Both air connections of a pneumatic crimper enter through this cover, which closes the rear of its cylinder. Places count from the cylinder's axis, 44 mm above the base.

The barrel has an 80 mm bore. From its end to the housing's end plate there are 24 mm, and the plate lies flat on the cover. It has 23 mm windows for G1/4 push-in fittings, 22 mm up: one in the middle, for the space behind the piston, and one 35 mm aside, for a 7.9 mm air tube at 41 mm aside and 25 mm up.

The piston stops on a rubber ring, 42 × 28 × 2 mm. Its rod end and nut, 15 mm across, stand out 6 mm behind it. Four M6 tie screws run forward at ±29, ±37 mm, and two M6 screws come up through the base at ±18 mm, 12 mm behind the barrel's end. The hood leaves 97.5 mm of width, but 72 mm in the lowest 8 mm and 76 mm up to 18 mm. Leak test at 0.8 MPa. 1,000 a year.

At 0.8 MPa the air pushes on the cover with π/4 × 80² × 0.8 = 4,021 N, about 1,005 N for each tie screw. A solid block of 6061 takes this and holds both air ways. It is milled, its spigot is turned, and it is anodised.

The tie screws' heads sit in seats 6.5 mm deep, below the rear face, so the end plate lies flat.

The G1/4 ports are threaded for 12.5 mm and drilled 17 mm deep, which leaves 7 mm of the 24 mm body. From the middle port a 5 mm hole leads forward, set 3 mm higher than the port so that it opens outside the rubber ring. The tube's hole breaks into the side of the other port below its thread, so no cross drilling or plug is needed.

The ring lies in a 1 mm recess. A pocket 20 mm wide and 7 mm deep clears the rod end by 2 mm. The feet are 71 mm wide, to pass the hood's flanges.

CAD program (FreeCAD, mm):

```python
"""Rear cover. The origin is on the cylinder's axis at the barrel's end; x runs across, y up and z to the rear."""

import FreeCAD as App
import Part
from FreeCAD import Vector
from math import radians, sin, tan

CLEAR = {2.5: 2.9, 3: 3.4, 4: 4.5, 6: 6.6}
CORE = {2.5: 2.05, 3: 2.5, 4: 3.3, 6: 5, 8: 6.8}
EDGE = 0.3
LEAD_IN, LEAD_ANGLE = 1, 30  # where the air tube enters with its seal
LEAD_RISE = LEAD_IN * tan(radians(LEAD_ANGLE))
DRILL_POINT = 118
MOUNT_M = 6
TIE_M = 6
BORE = 80
COVER_W, COVER_H, COVER_R = 94, 88, 16
FOOT_W, FOOT_H, FOOT_R, WAIST_R = 71, 18.5, 7, 10  # the covers narrow to pass the hood's flanges
REAR_COVER_T = 24
SPIGOT_D, SPIGOT_L, SPIGOT_GROOVE_D, SPIGOT_GROOVE_W = 79.9, 5, 76.8, 2.65  # for O-ring 76 x 2
TIES = [(y, z) for y in (-29, 29) for z in (-37, 37)]
TIE_SEAT_D, TIE_SEAT_DEPTH = 11, 6.5
MOUNT_Y, MOUNT_THREAD, MOUNT_DRILL = 18, 15.5, 19
BUMPER_SEAT_D = 43
BUMPER_SUNK = 1
NUT_ROOM_D, NUT_ROOM_DEPTH = 20, 7
PORT_D = 13.16
PORT_DEPTH = 12.5
PORT_CORE = 11.8
PORT_DRILLED = 17
PORT_RISE = 22  # places count across and up from the rod's axis
PORTS = PORT_A, PORT_B = Vector(0, PORT_RISE, 0), Vector(35, PORT_RISE, 0)  # A feeds the space behind the piston, B the air tube
FEED_D, CAP_FEED = 5, PORT_A + Vector(0, 3, 0)  # it opens outside the bumper
TUBE = Vector(41, 25, 0)
TUBE_FEED_DEPTH = 10.5  # this hole breaks into the side of port B, below its thread
SOCKET_D = 8
SOCKET_DEPTH = 5.5
X, Y, Z = Vector(1, 0, 0), Vector(0, 1, 0), Vector(0, 0, 1)


def outline(corners):
    """A polygon through corners (x, y, radius), anticlockwise."""
    points = [Vector(x, y, 0) for x, y, _ in corners]
    arcs = []
    for i, (_, _, radius) in enumerate(corners):
        point = points[i]
        back = (points[i - 1] - point).normalize()
        ahead = (points[(i + 1) % len(points)] - point).normalize()
        inward = (back + ahead).normalize()
        half_angle = back.getAngle(ahead) / 2
        run = radius / tan(half_angle)
        arcs.append((point + back * run,
                     point + inward * (radius / sin(half_angle) - radius),
                     point + ahead * run))
    edges = []
    for i, (start, middle, end) in enumerate(arcs):
        edges.append(Part.LineSegment(arcs[i - 1][2], start).toShape())
        edges.append(Part.Arc(start, middle, end).toShape())
    return Part.Face(Part.Wire(edges))


def cover_outline():
    half = [(FOOT_W / 2, -COVER_H / 2, FOOT_R), (FOOT_W / 2, FOOT_H - COVER_H / 2, WAIST_R),
            (COVER_W / 2, FOOT_H + (COVER_W - FOOT_W - COVER_H) / 2, FOOT_R), (COVER_W / 2, COVER_H / 2, COVER_R)]
    return outline(half + [(-x, y, r) for x, y, r in reversed(half)])


def drilling(d, depth, point, direction, thread=0, thread_depth=0):
    """A blind hole from point along direction with its drill point, tapped if a thread is given."""
    hole = Part.makeCylinder(d / 2, depth, point, direction)
    tip = Part.makeCone(d / 2, 0, d / 2 / tan(radians(DRILL_POINT / 2)), point + direction * depth, direction)
    hole = hole.fuse(tip)
    if thread:
        hole = hole.fuse(Part.makeCylinder(thread / 2, thread_depth, point, direction))
    return hole


def socket(d, depth, point, direction):
    """A flat-bottomed seat from point along direction with a lead-in."""
    seat = Part.makeCylinder(d / 2, depth, point, direction)
    return seat.fuse(Part.makeCone(d / 2 + LEAD_RISE, d / 2, LEAD_IN, point, direction))


def spigot():
    """Centres the barrel, and carries its seal and a bumper; it stands on z = 0."""
    body = Part.makeCylinder(SPIGOT_D / 2, SPIGOT_L)
    rim = [e for e in body.Edges if abs(e.CenterOfMass.z - SPIGOT_L) < 1e-4]
    body = body.makeChamfer(EDGE, rim)
    base = Vector(0, 0, (SPIGOT_L - SPIGOT_GROOVE_W) / 2)
    groove = Part.makeCylinder(BORE / 2, SPIGOT_GROOVE_W, base).cut(
        Part.makeCylinder(SPIGOT_GROOVE_D / 2, SPIGOT_GROOVE_W, base))
    body = body.cut(groove)
    return body.cut(Part.makeCylinder(BUMPER_SEAT_D / 2, BUMPER_SUNK, Vector(0, 0, SPIGOT_L - BUMPER_SUNK)))


part = cover_outline().extrude(Vector(0, 0, REAR_COVER_T))
part = part.fuse(spigot().rotated(Vector(0, 0, 0), X, 180)).removeSplitter()
part = part.cut(Part.makeCylinder(NUT_ROOM_D / 2, NUT_ROOM_DEPTH, Vector(0, 0, -SPIGOT_L)))

for y, z in TIES:
    part = part.cut(Part.makeCylinder(CLEAR[TIE_M] / 2, REAR_COVER_T, Vector(y, z, 0)))
    part = part.cut(Part.makeCylinder(TIE_SEAT_D / 2, TIE_SEAT_DEPTH, Vector(y, z, REAR_COVER_T - TIE_SEAT_DEPTH)))

for s in (-1, 1):
    mount = Vector(s * MOUNT_Y, -COVER_H / 2, REAR_COVER_T / 2)
    part = part.cut(drilling(CORE[MOUNT_M], MOUNT_DRILL, mount, Y, MOUNT_M, MOUNT_THREAD))

for port in PORTS:
    part = part.cut(Part.makeCylinder(PORT_CORE / 2, PORT_DRILLED, port + Z * (REAR_COVER_T - PORT_DRILLED)))
    part = part.cut(Part.makeCylinder(PORT_D / 2, PORT_DEPTH, port + Z * (REAR_COVER_T - PORT_DEPTH)))

# from port A to the cap side
part = part.cut(Part.makeCylinder(FEED_D / 2, SPIGOT_L + REAR_COVER_T, CAP_FEED - Z * SPIGOT_L))

# from port B to the transfer tube
part = part.cut(socket(SOCKET_D, SOCKET_DEPTH, TUBE, Z))
part = part.cut(drilling(FEED_D, TUBE_FEED_DEPTH, TUBE, Z))

result = part.removeSplitter()
Part.show(result)
```
